- Lets a fitter find the zero of a palletizer's elbow with a plain 8 mm pin pushed up from below, and lock the arm folded for transport.
- Datum: the elbow's axis. The tab belongs to a steel hub, 195 mm across, that turns with the outer arm.
- Above it, the fixed housing has 8.02 mm pin holes at radius 106.5, one for straight and one for folded. Its underside is 7 mm above the hub's top.
- The hub and housing may sit a little off centre to each other; that mustn't jam the pin.
- The arm is 1,050 mm long, and its end should be found within 1 mm.
- Rubber buffers pass outside radius 129.
- The hub's seat is machined after welding.
- 60 a year.

What the pin must fix is the turn, not the radius. So the tab has a radial slot: 10 mm long, which forgives 1 mm of radial error either way, and 8.05 mm across. With the housing's 0.02 mm, the total play is 0.07 mm at radius 106.5, or 0.07 × 1,050 / 106.5 = 0.7 mm at the arm's end.

The blank is laser cut from 15 mm S235 and welded to the hub. Its inner end is hollowed to radius 97.7, leaving 0.2 mm to the hub for the weld. It reaches radius 116, clear of the buffers, and is 30 mm wide, so about 11 mm of metal stands on either side of the slot, where the locked arm pushes. The 15 mm thickness also guides the pin upright.

Welding would move a finished slot. It is therefore milled last, in the set-up that finishes the hub's own seat, so both share one centre.

With 0.02 and 0.05 mm of play, a plain pin alone would drop out under its own weight and leave the folded arm unlocked. So an M6 thread runs through the middle of one side into the slot, at radius 106.5, for a 10 mm long set screw with a flat point that clamps the pin for transport. The side is 15 - 8.05 / 2 = 11 mm thick, so the screw doesn't stand out, and 4.5 mm of it above and below the thread still bear on the pin. It is the side that faces away from the inner arm when the arm is folded, where a key has room. The thread is tapped in the loose blank, and the slot's cutter opens its end. Pin and screw both come out before the arm is driven.

CAD program (build123d, mm):

```python
"""Zero tab. Drawn about the hub's axis."""

import math
from build123d import *

SLOT_FREE, SLOT_PLAY = 2, 0.05  # the pin's play along and across its radial slot: it fixes only the turn
WELD_GAP = 0.2
ELBOW_PIN = 8
ELBOW_PIN_R = 106.5
CLAMP_SCREW = 6  # M6 x 10 set screw: it keeps the pin up in transport
ZERO_TAB = (116, 30, 15)
HUB_D = 195


def on_top(points, z):
    return Locations(*[(x, y, z) for x, y in points])


def dowel_slot(at, d):
    with BuildSketch() as slot:
        with Locations(at):
            SlotOverall(d + SLOT_FREE, d + SLOT_PLAY, rotation=math.degrees(math.atan2(at[1], at[0])))
    return slot.sketch


reach, width, thickness = ZERO_TAB
with BuildPart() as part:
    Box(reach, width, thickness, align=(Align.MIN, Align.CENTER, Align.MIN))
    with on_top([(0, 0)], thickness):
        Hole(HUB_D / 2 + WELD_GAP)
    extrude(dowel_slot((ELBOW_PIN_R, 0), ELBOW_PIN), thickness, mode=Mode.SUBTRACT)
    with Locations(Plane((ELBOW_PIN_R, -width / 2, thickness / 2), z_dir=(0, -1, 0)).location):  # tapped, from the side into the slot
        Hole(CLAMP_SCREW / 2, width / 2)

result = part.part
```
